A trombone's outer slide runs on two fixed tubes of this design, 85 mm apart. Zero is the fixed end.

- Fixed end: soldered in a holder of 13.4 mm bore, 22 mm deep. A cork ring of 13.4 mm bore and 3 mm thickness follows it, and stops the slide.
- One of the two also takes a pipe of 12.65 mm diameter inside.
- The moving tube has a bore of 13.69 mm. Its mouth is at 26.5 mm when closed and at 626.5 mm fully out.
- A narrower bend tube sits inside the moving tube. Closed, its end is at 678.6 mm, and it must never be struck.
- Keep at least 40 mm guided. Movement must be light, and an oil and water film must seal it.
- The moving slide weighs 0.26 kg. Fully out, its centre of mass is 1,000 mm beyond the holder.
- Constant rubbing, saliva; 6,000 a year.

Light movement and a good seal pull against each other. A close fit over the whole length would seal, but any bend in the tubes would drag. So only the last 100 mm, the stocking, fits closely: 13.5 mm in the 13.69 mm bore. Behind it the tube is ground to 13.3 mm and stays clear.

The length is 675 mm. Fully out, 48 mm of stocking is still inside. Closed, the tip stands 3.6 mm short of the bend tube, more than the cork's whole thickness, so the two can't meet. A lead-in of 0.15 mm over 1.5 mm helps the moving tube on.

The bore is 12.7 mm throughout, for the inner pipe. Drawn nickel silver, hard chromed, resists rubbing and saliva. The first 22 mm, in the holder, are masked from the chrome, since solder doesn't wet it.

The ground part has a 0.3 mm wall and a section modulus of 39 mm³. Half of 0.26 × 9.81 × 1,000 = 2,550 N mm falls on each tube, which makes 33 MPa at the holder.

CAD program (CadQuery, mm):

```python
"""Inner tube."""

import cadquery as cq

LEAD_IN, LEAD_IN_L = 0.15, 1.5  # on the stocking's tip
INNER_D, INNER_L, BORE = 13.5, 675, 12.7
STOCKING_L, RELIEF_D = 100, 13.3  # only the stocking bears in the outer tube

result = (
    cq.Workplane("XY")
    .circle(RELIEF_D / 2)
    .extrude(INNER_L)
    .faces(">Z")
    .workplane()
    .circle(INNER_D / 2)
    .extrude(-STOCKING_L)
    .faces(">Z")
    .chamfer(LEAD_IN_L, LEAD_IN)
)

# The lead-in is long along the tube and short across its end.
result = (
    cq.Workplane("XZ")
    .moveTo(BORE / 2, 0)
    .lineTo(RELIEF_D / 2, 0)
    .lineTo(RELIEF_D / 2, INNER_L - STOCKING_L)
    .lineTo(INNER_D / 2, INNER_L - STOCKING_L)
    .lineTo(INNER_D / 2, INNER_L - LEAD_IN_L)
    .lineTo(INNER_D / 2 - LEAD_IN, INNER_L)
    .lineTo(BORE / 2, INNER_L)
    .close()
    .revolve(360, (0, 0, 0), (0, 1, 0))
)
```
